Design the trailing arm that carries one hub motor wheel of an indoor robot, 6,000 a year. The datum is the axle's centre, on the arm's middle plane.

The axle has flats 12 mm apart, set level. A clamp above holds it down with four M5 screws at ±9 mm across and ±14 mm along, placed by a 4 mm dowel 14 mm ahead and a 6 mm diamond pin 14 mm behind. The arm swings 7 degrees each way on a 10 mm pin, 100 mm ahead and 31.5 mm below, in a block 37.5 mm wide over its bushes. A 30 mm coil spring stands on the arm 50 mm behind, round a bump stop with an M6 stud. A 20 mm rubber stop meets the underside 32 mm ahead. The chassis floor lies 43.5 mm below, open from 4 to 76 mm behind. The tyre starts 27.5 mm outboard. At full bump the wheel carries 220 N, 50 mm outboard.

The wheel sits beside the arm, so the load twists it: 220 N × 50 mm = 11 N m. A channel bent from 3 mm steel gives a flat top for axle, clamp and spring, and two cheeks that straddle the pivot block.

It is 44 mm wide, which leaves about 0.2 mm each side of the bushes and 5.5 mm to the tyre. The flat between the bends is 31.8 mm, just enough for the spring. The cheeks are 34.5 mm deep at the pivot, where they must reach the low pin, and lie 3 mm above the floor when the arm is level. They taper to 19 mm toward the tail, which dips into the floor's opening at full droop. In that shallow section the twist makes about 11,000 × 3.04 / 674 = 50 MPa of shear, low for S235.

After laser cutting and bending, one jig reams the pivot through both cheeks together with the two pin holes, because these set the wheel's direction. An 8.7 mm hole takes a pressed nut for the bump stop.

The part in CadQuery (millimetres):

```python
"""Suspension arm. A channel with its web on z = 0 and its flanges hanging down; the axle lies across it at y = 0, with its centre (the brief's datum) at z = 9.04. Ahead is -y."""

import cadquery as cq


def pair(x, y):
    return [(x, y), (-x, y)]


def four(x, y, about=(0, 0)):
    return [(about[0] + u, about[1] + v) for u, v in pair(x, -y) + pair(x, y)]


PLATE = 3.04
CLEAR = {3: 3.4, 4: 4.5, 5: 5.5, 6: 6.6, 8: 9}  # ISO 273, medium
CLINCH = {3: (4.2, 6.3, 1.5), 4: (5.4, 7.9, 2), 5: (6.4, 8.7, 2), 6: (8.7, 11, 4)}  # hole, body, height
DOWEL_SLIP = 4.02
DIAMOND_SLIP = 6.02
WHEEL_D = 165
AXLE_FLATS = 12
AXLE_Z = WHEEL_D / 2
ARM_W = 44
ARM_Y = (-111, 68)
ARM_DEPTH = 34.5
ARM_TOP = AXLE_Z - AXLE_FLATS / 2
PIVOT_Y = -100
PIVOT_Z = 51
PIVOT_D = 10
CLAMP_SCREWS = four(9, 14)
CLAMP_DOWELS = [(0, -14), (0, 14)]
SPRING_Y = 50

length, middle, deep = ARM_Y[1] - ARM_Y[0], sum(ARM_Y) / 2, PLATE - ARM_DEPTH
nose, tail = ARM_Y

# The side view across the full width, with the outside of the bends
arm = (
    cq.Workplane("YZ")
    .polyline([(tail, PLATE), (nose, PLATE), (nose, deep), (nose + 30, deep), (middle, deep + 15.5), (tail, deep + 15.5)])
    .close()
    .extrude(ARM_W / 2, both=True)
    .edges("|X and (not >Z)")
    .fillet(5)
    .edges("|Y and >Z")
    .fillet(2 * PLATE)
)

# The inside of the channel
inside = (
    cq.Workplane("XY", origin=(0, middle, -ARM_DEPTH))
    .box(ARM_W - 2 * PLATE, length, ARM_DEPTH, centered=(True, True, False))
    .edges("|Y and >Z")
    .fillet(PLATE)
)
arm = arm.cut(inside)

# Holes in the web
arm = (
    arm.copyWorkplane(cq.Workplane("XY", origin=(0, 0, PLATE)))
    .pushPoints(CLAMP_SCREWS)
    .hole(CLEAR[5])
    .pushPoints(CLAMP_DOWELS[:1])
    .hole(DOWEL_SLIP)
    .pushPoints(CLAMP_DOWELS[1:])
    .hole(DIAMOND_SLIP)
    .pushPoints([(0, SPRING_Y)])
    .hole(CLINCH[6][0])
)

# Pivot, through both flanges
arm = (
    arm.copyWorkplane(cq.Workplane("YZ", origin=(ARM_W / 2, 0, 0)))
    .pushPoints([(PIVOT_Y, PIVOT_Z - ARM_TOP + PLATE)])
    .hole(PIVOT_D)
)

result = arm
```
